A stepper motor drives a removable pump head through this part, which stays on the motor when the head is taken off. Distances are measured forwards from the motor's mounting face.

- Motor shaft: 6.35 mm, ends at 21 mm, with a flat 0.5 mm deep over its last 15 mm.
- Head: a tang 3 mm thick and 10 mm wide, with its tip at 28.6 mm. The head's rear face is at 34.6 mm.
- The two shafts may be up to 0.25 mm out of line.
- The head is pushed on straight from the front, and the tang must find its way in.
- Torque: 0.15 N m in use, 0.9 N m if the rotor jams, both ways.
- Its place along the shaft must set itself in assembly, without a gauge.
- Room: 20 mm across, from 2 mm to the head's rear face.
- 2,000 needed a year.

The tang must slide in and out and tolerate 0.25 mm of offset, so a plain slot 3.5 mm wide takes it. The slot is 6 mm deep, and its mouth is chamfered by 0.8 mm a side as a lead-in. This catches a tang that is up to some 10° askew. From further off, the rotor must be turned while the head is pushed, until the tang drops in.

Free-cutting brass turns well and runs quietly against a steel tang. The body is 16 mm across, 2 mm clear of the bore around it, and 25 mm long.

The rear bore fits the motor shaft for 12.5 mm and then steps down to 5.8 mm. The shaft's end stops on that step, which puts the front face 33.5 mm from the motor, 1.1 mm short of the head. An M4 set screw bears on the flat.

With play in the slot and the shafts in line, the tang bears on its two outer edges, some 4.8 mm from the axis. At 0.9 N m that is 900 / (2 × 4.8) = 94 N on each. With the shafts out of line across the slot, one edge bears alone and takes 900 / 4.8 = 188 N, so wear there is to be tested.

The part in FreeCAD (millimetres):

```python
"""Coupling. Its front face is at z = 0, 33.5 mm in front of the motor's mounting face, and z points forwards.

BRACKET_Y, MOTOR_Y and COUPLING_Y are distances behind the head's front face.
"""

import FreeCAD as App
import Part
from FreeCAD import Vector

SHEET = 2
BRACKET_Y = 69
MOTOR_SHAFT = 6.35
MOTOR_REACH = 21
MOTOR_Y = BRACKET_Y + SHEET
COUPLING_D = 16
COUPLING_L = 25
COUPLING_Y = 37.5
SET_SCREW_AT = 19
COUPLING_SLOT, COUPLING_LEAD, COUPLING_CORE, COUPLING_SEAT = 6, 0.8, 5.8, COUPLING_Y + COUPLING_L - MOTOR_Y + MOTOR_REACH  # the step in its bore stops on the motor's shaft
SLOT = 3.5

bottom = Vector(0, 0, -COUPLING_L)

coupling = Part.makeCylinder(COUPLING_D / 2, COUPLING_L, bottom)
coupling = coupling.makeChamfer(0.5, [e for e in coupling.Edges if isinstance(e.Curve, Part.Circle)])

core = Part.makeCylinder(COUPLING_CORE / 2, COUPLING_L, bottom)
seat = Part.makeCylinder(MOTOR_SHAFT / 2 + 0.01, COUPLING_SEAT, bottom)
coupling = coupling.cut(core).cut(seat)

half = [(SLOT / 2, -COUPLING_SLOT), (SLOT / 2, -COUPLING_LEAD), (SLOT / 2 + COUPLING_LEAD, 0)]
corners = half + [(-x, z) for x, z in reversed(half)]
points = [Vector(x, -COUPLING_D, z) for x, z in corners]
slot = Part.Face(Part.makePolygon(points + points[:1])).extrude(Vector(0, 2 * COUPLING_D, 0))
coupling = coupling.cut(slot)

set_screw = Part.makeCylinder(2, COUPLING_D / 2, Vector(0, COUPLING_D / 2, -SET_SCREW_AT), Vector(0, -1, 0))
coupling = coupling.cut(set_screw)

result = coupling.removeSplitter()
Part.show(result)
```
